- One straight piece for four places in a spring-driven toy: two swinging links, a lid edge and a wall stripe.
- Datum: its first joint. Joints may be needed at every 8 mm up to 64 mm, all parallel.
- Pins and axles are 4.7 mm across. Pin collars, 5.7 mm across, stand 0.7 mm into either face. Some pins end in the piece: their barbs, 5.5 mm across, must snap open within the last 0.9 mm before the far face.
- Hardest place, the main link: it turns on an axle at 0, is driven by a pin at 8 mm and carries a toy spider at 64 mm.
- It swings between two spring eyes whose faces are 8.2 mm apart.
- At the end of the swing the pin at 8 mm is stopped with an estimated 75 N, across the link.
- Dry joints, no grease.
- 80,000 a year in black; 40,000 more are wanted in orange.

Four jobs share one mould if every grid point has the same hole, so there are nine 4.9 mm holes at 8 mm pitch, recessed on both faces. The piece is 7.8 mm thick, which leaves 0.2 mm at each spring eye, and 7.4 mm wide.

The stop decides the strength. 75 N at 8 mm balances 75 x 8 / 64 = 9.4 N at the spider. That bends the link at the second hole with 9.4 x 56 = 525 N mm. The section left beside the hole has about 47 mm³, so the stress is 11 MPa, low for ABS.

Solid plastic between the holes would sink and cool slowly. Pockets 3 mm deep from both faces leave a 1.8 mm web there. Holes, pockets and sides all draw one way, with 0.6° of draft, so the ABS moulding needs no slides. Orange is only a change of colour.

The model, in build123d:

```python
"""Beam 9."""

import math
from functools import cache
from build123d import *

PITCH = 8
GAP = 0.1                                # each piece stays so far inside its grid cell
THICK = PITCH - 2 * GAP                  # along a hole
WIDE = 7.4                               # across a beam or hub
DRAFT = 0.6
HOLE = 4.9
CBORE, CBORE_DEEP = 6, 0.8               # takes a pin's collar or barb
POCKET_WIDE, POCKET_DEEP = 5, 3          # coring between holes
POCKET_CORNER = 0.4
RING = 7.2                               # what the coring leaves round a hole
SHANK = 4.7                              # pins and cross axles: 0.2 of play in a round hole
SLIP = 0.06                              # play of an axle, bar or peg in the hole that holds it
ARM = 1.8                                # of a cross axle
ARM_SLOT = ARM + SLIP
GRIP = 0.1                               # interference, on small ribs alone: a piece slides on with about 20 N
CRUSH_WIDE, CRUSH_LONG = 0.3, 0.4        # crest of a rib in a hole; it beds in at the first push
LEAD_IN = 0.4
Z = Vector(0, 0, 1)
SLOPE = math.tan(math.radians(DRAFT))


def row(count, angle=0):
    """Hole centres from the origin outward."""
    return [tuple(Vector(k * PITCH, 0).rotate(Axis.Z, angle))[:2] for k in range(count)]


@cache
def cross(arm, tips):
    with BuildSketch() as section:
        Rectangle(2 * tips, arm)
        Rectangle(arm, 2 * tips)
        Circle(tips / 2, mode=Mode.INTERSECT)
    return section.sketch


def ribs(section, wide, turn):
    """Four ribs round z, with a section given as (radius, z) points."""
    with BuildPart() as four:
        with BuildSketch(Plane.XZ):
            Polygon(*section, align=None)
        revolve()
        extrude(cross(wide, PITCH).rotate(Axis.Z, turn), amount=2 * PITCH, dir=Z, both=True, mode=Mode.INTERSECT)
    return four.part


@cache
def crush_ribs(shaft, turn=0):
    """Stand in a hole and grip a shaft, with a lead-in from either side."""
    half = [((shaft - GRIP) / 2, CRUSH_LONG / 2), (shaft / 2 + 2 * GAP, CRUSH_LONG / 2 + 2 * LEAD_IN)]
    return ribs(half + [(r, -z) for r, z in reversed(half)], CRUSH_WIDE, turn)


@cache
def cross_hole(long=THICK, draft=0, grips=(0,)):
    """A sliding fit for a cross axle. At each of grips, crush ribs bear on the tips of its arms."""
    with BuildPart() as hole:
        extrude(cross(ARM_SLOT, SHANK + SLIP), amount=long / 2 + GAP, dir=Z, taper=-draft)
        mirror(about=Plane.XY)
        for z in grips:
            add(Pos(0, 0, z) * crush_ribs(SHANK), mode=Mode.SUBTRACT)
    return hole.part


@cache
def pin_hole(long=THICK, bore=HOLE, ends=2):
    """A round hole along z, drafted from its middle and counterbored at the top or at both ends."""
    floor, mouth = long / 2 - CBORE_DEEP, long / 2 + GAP
    top = [(bore / 2 + floor * SLOPE, floor), (CBORE / 2 - CBORE_DEEP * 2 * SLOPE, floor), (CBORE / 2, mouth), (0, mouth)]
    bottom = [(r, -z) for r, z in reversed(top)] if ends == 2 else [(0, -long / 2), (bore / 2, -long / 2)]
    with BuildPart() as hole:
        with BuildSketch(Plane.XZ):
            Polygon((bore / 2, 0), *top, *bottom, align=None)
        revolve()
    return hole.part


def strips(legs, wide):
    """Round-ended strips over rows of holes."""
    with BuildSketch() as outline:
        for leg in legs:
            SlotCenterPoint((Vector(leg[0]) + Vector(leg[-1])) / 2, leg[-1], wide)
    return outline.sketch


def coring(area, holes, ring=RING):
    """The pockets that are left of an area between the rings round its holes."""
    with BuildSketch() as pockets:
        add(area)
        with Locations(*holes):
            Circle(ring / 2, mode=Mode.SUBTRACT)
        fillet(pockets.vertices(), POCKET_CORNER)
    return pockets.sketch


legs = [row(9)]
keyed = None
holes = None
cored = None
ring = RING
outline = None

keyed = keyed or {}
holes = holes or list(dict.fromkeys(centre for leg in legs for centre in leg))
pockets = coring(strips(cored or legs, POCKET_WIDE), holes, ring)
with BuildPart() as beam:
    extrude(outline or strips(legs, WIDE), amount=THICK / 2, dir=Z, both=True, taper=DRAFT)
    extrude(Pos(0, 0, THICK / 2) * pockets, amount=-POCKET_DEEP, dir=Z, taper=DRAFT, mode=Mode.SUBTRACT)
    split(bisect_by=Plane.XY)
    mirror(about=Plane.XY)
    for centre in holes:
        with Locations(Location(centre, keyed.get(centre, 0))):
            add(cross_hole(draft=DRAFT) if centre in keyed else pin_hole(), mode=Mode.SUBTRACT)

result = beam.part
```
